Insulation is needed between the copper and the steel in each slot of a motor's stator.

The stack is 96 mm long. Its slots lie between parallel-sided teeth 3.4 mm wide. Measured from the shaft's axis, a slot starts at radius 41 mm, where it is 3.76 mm wide, and ends in a round bottom of 2.92 mm radius centred at radius 53 mm. Wires fill it, and every tenth of a millimetre taken from them costs torque. The coils start to turn sideways 3.25 mm beyond each end of the stack. A separate closure covers the slot's mouth and laps inside the insulation's sides.

The drive's link is 600 V, and the winding class is 155 °C. The stator is varnished afterwards. 108,000 a year.

Film wins here because a moulded lining thin enough for this slot would be hard to fill over 102 mm. A strip of polyester film faced with aramid paper, 0.25 mm thick, is cut and folded to a U that follows the slot's sides and round bottom. The two legs take 0.5 mm of the 3.76 mm at the narrow end.

The strip is 102 mm long, so 3 mm stands out at each end of the stack. That keeps the copper away from the sharp steel edge and still ends 0.25 mm before the coils turn. The legs run inward to radius 41 mm, the back of the tooth tips, so no steel is bare along the sides and the closure has a full leg to lap against. The slot traps the liner, and the varnish fixes it.

The part in CadQuery (millimetres):

```python
"""Slot liner. A strip folded to a U, about the centre of its bottom; its legs reach the tooth tips."""

from math import cos, radians, sin, tan
import cadquery as cq

STACK_L = 96
SLOTS = 36
SLOT_ANGLE = 360 / SLOTS
TOOTH_W = 3.4
SLOT_IN = 41
SLOT_CENTRE = 53
LINER_T = 0.25
CUFF = 3


def slope(angle):
    return tan(radians(angle))


def polar(radius, angle):
    return (radius * cos(radians(angle)), radius * sin(radians(angle)))


def mirrored(upper):
    """An outline's corners from those above its axis of symmetry."""
    return [*upper, *[(x, -y) for x, y in reversed(upper)]]


def slot_radius(centre, inset=0):
    """Of the circle about centre that touches the slot's sides."""
    return centre * sin(radians(SLOT_ANGLE / 2)) - TOOTH_W / 2 - inset


def slot_side(x, inset=0):
    """Half the slot's width at x, between teeth of even width."""
    return x * slope(SLOT_ANGLE / 2) - (TOOTH_W / 2 + inset) / cos(radians(SLOT_ANGLE / 2))


def slot(start, inset=0, centre=SLOT_CENTRE):
    """A slot along +X, from start to its round end about centre."""
    radius = slot_radius(centre, inset)
    x, y = polar(radius, 90 + SLOT_ANGLE / 2)
    ends = mirrored([(centre + x, y), (start, slot_side(start, inset))])
    return (
        cq.Workplane("XY")
        .polyline(ends)
        .threePointArc((centre + radius, 0), ends[0])
        .close()
    )


LINER_L = STACK_L + 2 * CUFF

liner = (
    slot(SLOT_IN)
    .extrude(LINER_L)
    .cut(slot(SLOT_IN - 1, LINER_T).extrude(LINER_L))
    .translate((-SLOT_CENTRE, 0, 0))
)

result = liner
```
